Housing of an 8 bar air gripper, 400 a year, section under 45 mm. Distances run back from the front face, or out from the piston's axis.
- Piston: 24.7 mm, 5 mm stroke, front stop at 19.5.
- Rod: 8 mm, in a 12 × 4.5 mm bush with a 1.5 mm O-ring ahead.
- Cover: 25.94 mm, rim from 33.4 to 38, O-ring sealed, held by a 26 × 1.2 retaining ring.
- Yoke: 31 × 6 mm, reaching 11 back; beyond 7 back it is at most 21.6 wide. Its upright spine, 5.94 wide and 19 high, brings 300 N sideways.
- Jaw forks: 12.5 high, reaching 6 back and 16.2 out, with 12 mm upright pins, pressed in but without heads or clips.
- Two cheeks in front: M4 screws at ±11.3/±11.3, 3 mm dowels at ±6/±11.3.
- Host plate on one side, centred at 21: 24 mm spigot, 3 high; M4 on a 22 mm square, often remounted.
- 4 mm hoses and 4 mm round switches opposite.

One block has to be cylinder, guide and mount, so I mill it from 6061-T6 bar, hone the bore and hard anodise it for wear. A 40 mm square section leaves 4 mm between the bore and the 3.5 mm deep centring recess, and 2.7 mm beside the switch slots.

Bore, bush seat and rod gland are cut in line from the rear. The cover's seat is 26 mm, with 20 degree lead-ins at its mouth and again past the ring's groove, because the O-ring must pass both edges.

At the front, a 35 × 13 mm room, 7 deep, takes the forks; its height traps the 12 mm pins. A 24 × 10 mm room behind it, 11.6 deep, takes the yoke. The upright slot is 6 mm wide, which leaves the spine 0.035 mm after a 25 µm coat.

The mounting holes take wire inserts, since bare aluminium threads wear. The M5 ports sit 9.5 mm below the axis, where the wall is thicker, with 1.5 mm passages into the bore.

CAD program (FreeCAD, mm):

```python
"""Body. Origin: the middle of the front face."""

import FreeCAD as App
import Part
from FreeCAD import Vector
from math import cos, radians, sin, tan

PITCH = {3: 0.5, 4: 0.7, 5: 0.8}
TAP_LEAD, RUN_OUT = 2.5, 1.6  # pitches: the tap's tip past the full thread, and the drilled hole past the tap's tip
POINT = 140  # drill point
PRESS = 0.01  # a dowel's hole is this much under size, and the m6 dowel is over size
EDGE = 0.2
LEAD_IN = 0.3
BODY_L, BODY_W = 41, 40
RECESS_D, RECESS_DEPTH, RECESS_CHAMFER, RECESS_X = 24, 3.5, 0.7, -21  # H8 centring seat for the host's adapter plate
MOUNT_M, MOUNT_PITCH = 4, 22
INSERT_D, INSERT_L, INSERT_SUNK = 4.9, 4, 0.3
INSERT_CHAMFER = 0.3
INSERT_DRILL_D, INSERT_DRILL = 4.2, (11, 8.1)  # the front pair runs on across the ends of the cheek screws' holes, the rear pair to DIN 76
FORK_ROOM, FORK_ROOM_DEPTH = (35, 13), 7  # as high as the gap between the cheeks, so that its walls shut the forks' pins in
YOKE_ROOM, YOKE_ROOM_DEPTH, ROOM_R = (24, 10), 11.6, 2.6
GUIDE_W, GUIDE_H = 6, 19  # the upright slot in which the yoke's spine runs
ROOM_CHAMFER = 0.5
SLOT_D, SLOT_MOUTH, SLOT_Y, SLOT_Z, SLOT_L = 4.2, 2.5, 17.3, (0, 8), 25  # C-slots for 4 mm cylinder switches
BORE = 25
BORE_FLOOR_X = -19.5
ROD_PASS = 8.4
GLAND_D = 10.5
GLAND_W = 2
BUSH_D = 12
BUSH_L = 4.5
BUSH_SUNK = 0.2
BUSH_X = BORE_FLOOR_X + BUSH_SUNK + BUSH_L
SEAT_D, SEAT_DEPTH, SEAL_LEAD = 26, 9, 30  # the cover's seat; past the rear port it ends in a cone that leads the piston seal in
SEAT_MOUTH, SEAT_TAPER, SEAT_BLEND = 26.8, 20, 1  # ISO 3601-2 lead-ins for the cover seal, at the rear face and again past the retaining ring's groove
SEAT_LEAD = (SEAT_MOUTH - SEAT_D) / 2 / tan(radians(SEAT_TAPER))
RING_GROOVE_D = 27.2
RING_GROOVE_W = 1.3
RING_LIP = 1.8
PORT_M, PORT_THREAD, PORT_X, PORT_Z = 5, 4.5, (-20.3, -32.8), -9.5  # ISO 16030 M5 ports, to close and to open, below the axis where the wall is thick
PASSAGE_D, PASSAGE_DEPTH = 1.5, 13.5
CHEEK_W = 14
CHEEK_SCREW = (4, 16)
CHEEK_PCD = 32
CHEEK_CBORE = 4.2
CHEEK_SCREW_AT = CHEEK_PCD / 2 * cos(radians(45))
DOWEL_D = 3
DOWEL_Y = 6
DOWEL_REAM = 4.5
DOWEL_DRILL = 5.2
DOWEL_PILOT = 2.8
MOUNT_X = (RECESS_X + MOUNT_PITCH / 2, RECESS_X - MOUNT_PITCH / 2)
MOUNT_Z = (MOUNT_PITCH / 2, -MOUNT_PITCH / 2)
CHEEK_HOLES = [(j * CHEEK_SCREW_AT, k * CHEEK_SCREW_AT) for k in (1, -1) for j in (1, -1)]
DOWEL_HOLES = [(j * DOWEL_Y, k * CHEEK_SCREW_AT) for k in (1, -1) for j in (1, -1)]
CHEEK_GRIP = CHEEK_SCREW[1] - (CHEEK_W - CHEEK_CBORE)
INSERT_TAP = INSERT_SUNK + INSERT_L + TAP_LEAD * PITCH[MOUNT_M]
CHEEK_DRILL = -MOUNT_X[0]


def tap_depths(m, grip):
    """Depth of the tap's tip, and of the drilled hole, for a full thread as long as grip."""
    return grip + TAP_LEAD * PITCH[m], grip + (TAP_LEAD + RUN_OUT) * PITCH[m]


def hole(*steps, mouth=0.0, point=False):
    """A stepped hole down from z = 0: (diameter, depth) each, with a chamfered mouth and a drill's point."""
    r = steps[0][0] / 2
    outline, top = [(0, 0)] + [(r + mouth, 0)] * bool(mouth), mouth
    for d, depth in steps:
        outline += [(d / 2, -top), (d / 2, -depth)]
        top = depth
    outline.append((0, -top - point * steps[-1][0] / 2 / tan(radians(POINT / 2))))
    return revolved(outline)


def revolved(outline):
    """A solid about Z from its half section: (radius, z) points, with a third size where the corner is rounded."""
    corners = [Vector(point[0], 0, point[1]) for point in outline]
    edges, start = [], corners[0]
    for i in range(1, len(corners)):
        corner = corners[i]
        if len(outline[i]) == 3:
            blend = outline[i][2]
            back = (corners[i - 1] - corner).normalize()
            ahead = (corners[i + 1] - corner).normalize()
            half = back.getAngle(ahead) / 2
            first = corner + back * (blend / tan(half))
            middle = corner + (back + ahead).normalize() * (blend / sin(half) - blend)
            last = corner + ahead * (blend / tan(half))
            edges += [Part.LineSegment(start, first).toShape(), Part.Arc(first, middle, last).toShape()]
            start = last
        else:
            edges.append(Part.LineSegment(start, corner).toShape())
            start = corner
    edges.append(Part.LineSegment(start, corners[0]).toShape())
    return Part.Face(Part.Wire(edges)).revolve(Vector(0, 0, 0), Vector(0, 0, 1), 360)


def face_at(origin, normal):
    turn = App.Rotation(Vector(0, 0, 1), Vector(*normal)) * App.Rotation(Vector(0, 0, 1), 90)
    return App.Placement(Vector(*origin), turn)


def cut(shape, tool, *places):
    return shape.cut([tool.transformed(place.toMatrix()) for place in places])


def inner_edges(face):
    return [e for w in face.Wires if not w.isSame(face.OuterWire) for e in w.Edges]


def slot(length, width):
    """Outline of a slot along X, centred on the origin, with its overall length."""
    x, r = (length - width) / 2, width / 2
    return Part.Wire([
        Part.LineSegment(Vector(-x, -r, 0), Vector(x, -r, 0)).toShape(),
        Part.Arc(Vector(x, -r, 0), Vector(x + r, 0, 0), Vector(x, r, 0)).toShape(),
        Part.LineSegment(Vector(x, r, 0), Vector(-x, r, 0)).toShape(),
        Part.Arc(Vector(-x, r, 0), Vector(-x - r, 0, 0), Vector(-x, -r, 0)).toShape()])


lead = tan(radians(SEAL_LEAD))
body = Part.makeBox(BODY_L, BODY_W, BODY_W, Vector(-BODY_L, -BODY_W / 2, -BODY_W / 2))
body = body.makeChamfer(EDGE, body.Edges)

# Cylinder, from the rear: cover seat, bore, bush seat, rod gland
ring, floor, bush = RING_LIP + RING_GROOVE_W, BODY_L + BORE_FLOOR_X, BODY_L + BUSH_X
cylinder = revolved([
    (0, 0), (SEAT_MOUTH / 2, 0), (SEAT_D / 2, -SEAT_LEAD, SEAT_BLEND), (SEAT_D / 2, -RING_LIP),
    (RING_GROOVE_D / 2, -RING_LIP), (RING_GROOVE_D / 2, -ring), (SEAT_MOUTH / 2, -ring), (SEAT_D / 2, -ring - SEAT_LEAD, SEAT_BLEND),
    (SEAT_D / 2, -SEAT_DEPTH), (BORE / 2, -SEAT_DEPTH - (SEAT_D - BORE) / 2 / lead), (BORE / 2, -floor),
    (BUSH_D / 2 + LEAD_IN, -floor), (BUSH_D / 2, -floor - LEAD_IN), (BUSH_D / 2, -bush),
    (GLAND_D / 2, -bush), (GLAND_D / 2, -bush - GLAND_W), (ROD_PASS / 2, -bush - GLAND_W), (ROD_PASS / 2, -BODY_L), (0, -BODY_L)])
body = cut(body, cylinder, face_at((-BODY_L, 0, 0), (-1, 0, 0)))
rear = min(body.Faces, key=lambda f: f.CenterOfMass.x)
body = body.makeChamfer(EDGE, inner_edges(rear))

# Room for the forks and the yoke
for (width, height), depth in ((FORK_ROOM, FORK_ROOM_DEPTH), (YOKE_ROOM, YOKE_ROOM_DEPTH)):
    room = Part.makeBox(depth, width, height, Vector(-depth, -width / 2, -height / 2))
    room = room.makeFillet(ROOM_R, [e for e in room.Edges if e.BoundBox.XLength > depth / 2])
    body = body.cut(room)

# The yoke's guide, which takes the side force when one jaw meets the work first
guide = Part.Face(slot(GUIDE_H + GUIDE_W, GUIDE_W)).extrude(Vector(0, 0, YOKE_ROOM_DEPTH))
body = cut(body, guide, App.Placement(Vector(-YOKE_ROOM_DEPTH, 0, 0), App.Rotation(Vector(0, 1, 0), 90))).removeSplitter()
front = max(body.Faces, key=lambda f: f.CenterOfMass.x)
body = body.makeChamfer(ROOM_CHAMFER, inner_edges(front))

# Screws and dowels of the cheeks
m = CHEEK_SCREW[0]
screw_hole = hole((m, tap_depths(m, CHEEK_GRIP)[0]), (m - PITCH[m], CHEEK_DRILL), mouth=EDGE, point=True)
body = cut(body, screw_hole, *[face_at((0, y, z), (1, 0, 0)) for y, z in CHEEK_HOLES])
dowel_hole = hole((DOWEL_D - PRESS, DOWEL_REAM), (DOWEL_PILOT, DOWEL_DRILL), mouth=LEAD_IN, point=True)
body = cut(body, dowel_hole, *[face_at((0, y, z), (1, 0, 0)) for y, z in DOWEL_HOLES])

# Mounting face
body = cut(body, hole((RECESS_D, RECESS_DEPTH), mouth=RECESS_CHAMFER), face_at((RECESS_X, -BODY_W / 2, 0), (0, -1, 0)))
for x, depth in zip(MOUNT_X, INSERT_DRILL):
    insert_hole = hole((INSERT_D, INSERT_TAP), (INSERT_DRILL_D, depth), mouth=INSERT_CHAMFER)
    body = cut(body, insert_hole, *[face_at((x, -BODY_W / 2, z), (0, -1, 0)) for z in MOUNT_Z])

# Air ports
thread, drilled = tap_depths(PORT_M, PORT_THREAD)
port = hole((PORT_M, thread), (PORT_M - PITCH[PORT_M], drilled), (PASSAGE_D, PASSAGE_DEPTH), mouth=EDGE)
body = cut(body, port, *[face_at((x, BODY_W / 2, PORT_Z), (0, 1, 0)) for x in PORT_X])

# Switch slots, drilled a hair deeper than their mouths are long
switch_hole = hole((SLOT_D, SLOT_L + 0.005), mouth=EDGE, point=True)
body = cut(body, switch_hole, *[face_at((-BODY_L, SLOT_Y, z), (-1, 0, 0)) for z in SLOT_Z])
inward = App.Rotation(Vector(1, 0, 0), 90)  # slot along X, depth along -Y
forward = App.Rotation(Vector(1, 1, 1), 120)  # slot along Y, depth along X
mouth = Part.Face(slot(2 * SLOT_L, SLOT_MOUTH)).extrude(Vector(0, 0, BODY_W / 2 - SLOT_Y))
body = cut(body, mouth, *[App.Placement(Vector(-BODY_L, BODY_W / 2, z), inward) for z in SLOT_Z])

# Their lips are broken, along the side and at the rear
for rotation, reach in ((inward, SLOT_L), (forward, BODY_W / 2 - SLOT_Y)):
    length, width = 2 * (reach + EDGE), SLOT_MOUTH + 2 * EDGE
    bottom = slot(length - 4 * EDGE, width - 4 * EDGE).translated(Vector(0, 0, 2 * EDGE))
    lip = Part.makeLoft([slot(length, width), bottom], True, True)
    body = cut(body, lip, *[App.Placement(Vector(-BODY_L, BODY_W / 2, z), rotation) for z in SLOT_Z])

result = body
Part.show(result)
```
